The centre contact of a 4.3-10 antenna jack receives a plug's 3.1 mm pin, many times over, and passes its signal to a cable's 1.5 mm centre wire, which is soldered in from behind. With the jack's front face as datum, the contact starts at 4.5 mm. It runs in air inside a 10 mm bore as far as 16 mm, then through a recess in a plastic disc, 10 mm wide and 1 mm deep. The disc's 4.25 mm hole holds it from 17 mm to the disc's rear face at 20 mm. It is pushed in from the rear, through a 5.9 mm bore, and must stop at the right depth. The line is 50 ohm, up to 50 W and 4200 MHz, and must not cause intermodulation. The yearly need is 40,000.

An outside diameter of 4.35 mm in the 10 mm bore gives 50 ohm, and it is 0.1 mm larger than the disc's hole, which grips it. A collar of 5.4 mm, 1 mm long, stops on the disc's rear face.

Two crossed saw cuts, 0.4 mm wide and 8.3 mm long, make four fingers. Only a short lip at the front, bored 2.95 mm, touches the pin; behind it the bore opens to 3.2 mm. The 3.1 mm pin therefore spreads each finger by 0.075 mm and always makes contact at the same place. This bends the fingers to about 230 MPa, under half the yield of spring-hard phosphor bronze.

At the rear a hole of 1.6 mm, 3 mm deep, takes the wire with 0.05 mm all round for solder. Solid metal between the two bores keeps solder away from the fingers.

The socket is turned from bar, slit and silver-plated.

The part in CadQuery (millimetres):

```python
"""Centre socket. Its lip grips the plug's pin, and the lead's centre wire is soldered in behind. The collar stops on the insulator"""

import cadquery as cq

CORE_D = 1.5
THREAD_D = 20
INNER_D = 4.35
SOCKET_GRIP_D = 2.95
CONTACT_Z = (3.2, 16)
SOCKET_Z = (4.5, 21)
SLIT = 0.4
SLIT_L = 8.3
SOCKET_SLITS = 2
INSULATOR_T = 4
SOCKET_BORE, SOCKET_DEPTH, SOCKET_BREAK, SOCKET_LIP, SOCKET_STOP_D, WIRE_BORE, WIRE_DEPTH = 3.2, 9, 0.2, 0.8, 5.4, CORE_D + 0.1, 3
SHOULDER_Z = CONTACT_Z[1] + INSULATOR_T
SOCKET_OUT = [(INNER_D / 2 - SOCKET_BREAK, SOCKET_Z[0]), (INNER_D / 2, SOCKET_Z[0] + SOCKET_BREAK), (INNER_D / 2, SHOULDER_Z),
              (SOCKET_STOP_D / 2, SHOULDER_Z), (SOCKET_STOP_D / 2, SOCKET_Z[1])]
SOCKET_IN = [(r, SOCKET_Z[0] + z) for r, z in ((SOCKET_GRIP_D / 2 + SOCKET_BREAK, 0), (SOCKET_GRIP_D / 2, SOCKET_BREAK), (SOCKET_GRIP_D / 2, SOCKET_LIP),
                                               (SOCKET_BORE / 2, SOCKET_LIP + 0.5), (SOCKET_BORE / 2, SOCKET_DEPTH), (0, SOCKET_DEPTH))]


def turned(outside, bore):
    """A half section revolved about z."""
    return cq.Workplane("XZ").polyline(outside + bore[::-1]).close().revolve(360, (0, 0), (0, 1))


def slit(part, front, cuts):
    """Each saw cut across the front end makes two more spring fingers."""
    saw = cq.Workplane("XY", origin=(0, 0, front)).box(THREAD_D, SLIT, SLIT_L, centered=(True, True, False))
    for i in range(cuts):
        part = part.cut(saw.rotate((0, 0, 0), (0, 0, 1), 180 * i / cuts))
    return part


socket = (
    turned(SOCKET_OUT, [*SOCKET_IN, (0, SOCKET_Z[1])])
    .faces(">Z")
    .workplane(origin=(0, 0, SOCKET_Z[1]))
    .hole(WIRE_BORE, WIRE_DEPTH)
)

result = slit(socket, SOCKET_Z[0], SOCKET_SLITS)
```
